Design the window over a small robot's screen. It must show a lit picture and hide the panel's border and grey glow. It lies in a white frame's recess, a square of 73.4 mm with slightly bowed sides and R14.5 corners. Take the recess's seat as datum: the rim round it stands 1.2 mm forward, and 0.2 mm on the seat is reserved for the joint, a black double-sided film that covers the window's whole back except the lit 49 x 36.7 mm in the middle. The window may stand up to 2 mm proud of the rim. The seat has a central opening of 50.6 x 38.3 mm, and the display's glass lies 1.55 mm behind the seat. A thumb may push with 50 N anywhere, and the window must not touch the glass. Owners will stroke the edge, so nothing sharp. Dry rooms, 5,000 a year.

The gap to the glass settles the thickness. From the window's back it is 0.2 + 1.55 = 1.75 mm. At 2.2 mm, polycarbonate carried only at its outline bows by about 1.3 mm under 50 N at the middle; the seat inside that outline helps further. Acrylic scratches less but cracks sooner under a knock, so I take smoked polycarbonate. The black film hides the border and the white seat, which would both show through a tint alone; the tint subdues the grey glow.

The outline leaves 0.15 mm all round at the back, an even dark line. The edge is 1 mm thick and ends level with the rim. From there the front rises 1.2 mm on a 25 degree slope, rolled into the flat at R12, so a finger meets no step.

It is moulded in a polished tool and parted at the back. The gate sits in the lower edge, and its stub has to be milled flush, because 0.15 mm leaves no room for a scar.

The model, in CadQuery:

```python
"""Lens.

z runs back from the lens's front: the rim lies at z = 1.2, the lens's back at 2.2, and the recess's seat at 2.4.
The outline is that of the robot's 80 mm case; the recess lies RIM inside it.
"""

import math
import cadquery as cq

WIDTH = 80
BOW_R, BOW_ANGLE = 800, 1.2  # each side bows, and blends into the corner's arc
BLEND_R, BLEND_ANGLE = 45, 12
FRAME_DRAFT = 1.5
RIM = 3.3
RIM_Z = 1.2
LENS_T, LENS_GAP = 2.2, 0.15
LENS_SLOPE, LENS_ROLL_R = 25, 12  # the edge curves down into the rim


def tan(degrees):
    return math.tan(math.radians(degrees))


def outline(inset, z):
    """The case's outline at depth z, inset all round: a bowed side, a blend and a corner arc, four times."""
    def ray(angle):
        return cq.Vector(math.cos(math.radians(angle)), math.sin(math.radians(angle)), 0)

    bow = cq.Vector(WIDTH / 2 - BOW_R, 0, 0)
    blend = bow + ray(BOW_ANGLE) * (BOW_R - BLEND_R)
    corner_r = BLEND_R - (blend.y - blend.x) / (ray(BLEND_ANGLE).x - ray(BLEND_ANGLE).y)
    corner = blend + ray(BLEND_ANGLE) * (BLEND_R - corner_r)
    arcs = [(bow, BOW_R, -BOW_ANGLE, BOW_ANGLE), (blend, BLEND_R, BOW_ANGLE, BLEND_ANGLE),
            (corner, corner_r, BLEND_ANGLE, 90 - BLEND_ANGLE),
            (cq.Vector(blend.y, blend.x, 0), BLEND_R, 90 - BLEND_ANGLE, 90 - BOW_ANGLE)]

    def point(centre, radius, angle, turn):
        p = centre + ray(angle) * (radius - inset)
        p = ray(turn) * p.x + ray(turn + 90) * p.y
        return p.x, p.y

    sketch = cq.Workplane("XY").workplane(offset=z).moveTo(*point(bow, BOW_R, -BOW_ANGLE, 0))
    for turn in (0, 90, 180, 270):
        for centre, radius, start, end in arcs:
            sketch = sketch.threePointArc(
                point(centre, radius, (start + end) / 2, turn), point(centre, radius, end, turn)
            )
    return sketch.close()


lens = outline(RIM + LENS_GAP, LENS_T).extrude(RIM_Z - LENS_T, taper=FRAME_DRAFT)
lens = lens.union(
    outline(RIM + LENS_GAP + (LENS_T - RIM_Z) * tan(FRAME_DRAFT), RIM_Z).extrude(-RIM_Z, taper=90 - LENS_SLOPE)
)
lens = lens.faces("<Z").edges().fillet(LENS_ROLL_R)

result = lens
```
